The hinge pin of a drone's cargo door, 3 mm thick and 175 mm long, lies loose in a 3.3 mm bore that is open at both end walls of the bay. Each end must be closed so that the pin cannot wander out, yet can be changed with a screwdriver. In the wall, 9.6 mm from the bore's centre, is a pilot hole for a 2.2 mm screw; on the line between them, 5.3 mm from the screw, stands a 2 mm pip, 1.5 mm high. The steel pin weighs 10 g, landings reach 3 g, and the rotors shake everything. Make 240 a year.

The pin pushes with only 0.010 × 9.81 × 3 = 0.3 N, so the risk isn't strength but a plate that swings aside on its one screw. The pip prevents that: a 2.3 mm hole fits over it, and with the 2.5 mm screw hole it fixes the plate's direction.

The plate is 16.1 × 6.5 mm with rounded corners, and reaches past the far edge of the bore. At 1.5 mm it is as thick as the pip is high, so the pip doesn't stand out.

A flat outline with two holes is quickest cut by laser. I use 5052 aluminium sheet, which needs no coating here, and tumble off the edges.

The part in build123d (millimetres):

```python
"""Pin keeper. The origin is the screw hole's centre, on the wall's face; x runs toward the bore, z out from the wall."""

import math
from build123d import *

CLEAR = {1.6: 1.8, 2: 2.4, 2.2: 2.5, 2.5: 2.9, 3: 3.4, 4: 4.5}
FIT = 0.3  # the hole over the pip is wider by this
DOOR_AT = (76, 126)
KEEPER_TO = (80.5, 134.5)
KEEPER_T = 1.5
PIP_D, PIP_OFF = 2, 5.3  # it keeps the keeper from turning
KEEPER_L = math.dist(DOOR_AT, KEEPER_TO)


def holes(d, points):
    with Locations(*points):
        Circle(d / 2, mode=Mode.SUBTRACT)


with BuildPart() as keeper:
    with BuildSketch():
        with Locations((KEEPER_L / 2, 0)):
            RectangleRounded(KEEPER_L + 6.5, 6.5, 1.5)
        Circle(CLEAR[2.2] / 2, mode=Mode.SUBTRACT)
        holes(PIP_D + FIT, [(PIP_OFF, 0)])
    extrude(amount=KEEPER_T)

result = keeper.part
```
